- Connects a robot's shoulder joint to its upper-arm tube. Datum: the joint's flat face.
- The joint's face is 144 mm across with a 100 mm bore. Ten M5 hexagon screws stand in it on a 130 circle; heads 8 across flats, with 9 mm washers, 4.5 high together.
- An M5 locating pin stands on the same circle, 18° from a screw. Once this piece is on and turned, a 4 mm key, 18 long, is pushed in from the rim, half in each face, 176° from the pin.
- The screws stay in place: this piece goes on over their heads, and they are tightened from the side. Beyond the joint, nothing may be larger than 150.
- The tube starts 36 mm from the face: 114 outside, bored to 106.8 for 31 mm. A 4 mm cross dowel 15 mm from its end sets the angle.
- Four wires pass through the middle.
- Peak bending 333 N m.
- 60 a year.

The screws can't be taken out, so the flange needs keyholes: 10 mm openings for the heads, running into 5.2 mm slots. It goes on, turns 8°, takes the key from the rim and is tightened. A slot of its own lets the locating pin end the twist.

All else but the cross dowel's hole is round, so I turn it from 6061 hollow bar and mill the keyholes and key slot.

The flange is 6 mm thick. Behind it a neck leaves a 6 mm gap, enough for the 4.5 mm heads and a flat spanner. Bending loads the worst screw with 4 x 333 / (10 x 0.13) = 1.0 kN.

Past the gap the body is 147 mm across and flares down to the tube's 114. A spigot 106.6 across and 30 long is bonded into the tube, with a 0.1 mm glue line. Peak shear in the glue is 333,000 / (π x 53.3² x 30) = 1.2 N/mm². The bore of 92 mm lets the wires through.

CAD program (CadQuery, mm):

```python
"""Large tube end."""

import math
import cadquery as cq

LEAD = 0.5  # lead-in chamfer
SPIGOT_PLAY = 0.06
branch_d = 147
plate_d, plate_t, gap, pilot = 144, 6, 12, 100
bolt, bolts, pcd, start, twist, keyhole, key_l = 5, 10, 130, 0, 8, 10, 18
SPIGOT = 2  # height of the spigot that centres the flange in the joint's bore
KEY_W = 4  # a parallel key, DIN 6885 B, lies in each seam, half in the flange and half in the socket
KEY_SUNK = 0.5
key_angle = start + 180 + (360 / bolts - twist) / 2
key_r = plate_d / 2 - KEY_SUNK - key_l  # the key's inner end
tube_d, seat, lap, pin_angle = 114, 106.8, 30, 270  # seat: bored in both ends
PIN_D, PIN_DEEP = 4, 10  # through tube and spigot, so that the axes at a link's ends cure parallel
TUBE_BOND = 0.2  # bond line on the diameter
END_FLARE = 36  # from the coupling face to the tube
sin = lambda a: math.sin(math.radians(a))
cos = lambda a: math.cos(math.radians(a))


def circle_of(pcd, count, start=0):
    return [(pcd / 2 * cos(start + k * 360 / count), pcd / 2 * sin(start + k * 360 / count)) for k in range(count)]


def arc_slot(start):
    """A slot along the bolt circle, from this angle back by the twist."""
    r, w, stop = pcd / 2, (bolt + 0.2) / 2, start - twist
    at = lambda radius, a, along=0: (radius * cos(a) - along * sin(a), radius * sin(a) + along * cos(a))
    middle = (start + stop) / 2
    return (
        cq.Workplane("XY")
        .moveTo(*at(r - w, start))
        .threePointArc(at(r, start, w), at(r + w, start))
        .threePointArc(at(r + w, middle), at(r + w, stop))
        .threePointArc(at(r, stop, -w), at(r - w, stop))
        .threePointArc(at(r - w, middle), at(r - w, start))
        .close()
        .extrude(plate_t)
    )


def rim_at(z):
    """Picks the round edge at this height."""
    return lambda e: e.geomType() == "CIRCLE" and abs(e.Center().z - z) < 0.01


# half section, as (radius, z)
bore = (pilot - 8) / 2
centring = (pilot - SPIGOT_PLAY) / 2
end_neck = pcd / 2 - keyhole / 2 - 1
spigot = (seat - TUBE_BOND) / 2
inner = spigot - 3.5
z = END_FLARE
top = z + lap

end = (
    cq.Workplane("XZ")
    .polyline([
        (bore, -SPIGOT + LEAD), (bore + LEAD, -SPIGOT),
        (centring - LEAD, -SPIGOT), (centring, -SPIGOT + LEAD), (centring, 0),
        (plate_d / 2 - LEAD, 0), (plate_d / 2, LEAD), (plate_d / 2, plate_t),
        (end_neck, plate_t), (end_neck, gap), (branch_d / 2, gap),
        (branch_d / 2, gap + 3), (tube_d / 2, z - 6), (tube_d / 2, z),
        (spigot, z), (spigot, top - 1), (spigot - 1, top),
        (inner + LEAD, top), (inner, top - LEAD),
        (inner, z + 2), (bore, z + 2 - (inner - bore) / 2),
    ])
    .close()
    .revolve(360, (0, 0, 0), (0, 1, 0))
)
end = end.edges().filter(rim_at(gap + 3)).fillet(3)
end = end.edges().filter(rim_at(z - 6)).fillet(12)

# keyholes
for k in range(bolts):
    end = end.cut(arc_slot(start + k * 360 / bolts))
end = end.cut(
    cq.Workplane("XY").pushPoints(circle_of(pcd, bolts, start - twist)).circle(keyhole / 2).extrude(plate_t)
)
end = end.cut(arc_slot(start + 180 / bolts))  # for the locating screw

# key slot, out through the rim
end = end.cut(
    cq.Workplane("XY")
    .transformed(rotate=(0, 0, key_angle))
    .center((key_r + plate_d / 2) / 2, 0)
    .slot2D(plate_d / 2 - key_r + KEY_W, KEY_W)
    .extrude(KEY_W / 2)
)

# touches the tube where its pin goes in; y runs along the tube
pin_plane = cq.Plane(
    origin=(tube_d / 2 * cos(pin_angle), tube_d / 2 * sin(pin_angle), 0),
    xDir=(-sin(pin_angle), cos(pin_angle), 0),
    normal=(cos(pin_angle), sin(pin_angle), 0),
)
end = end.cut(cq.Workplane(pin_plane).center(0, z + lap / 2).circle(PIN_D / 2).extrude(-PIN_DEEP))

result = end
```
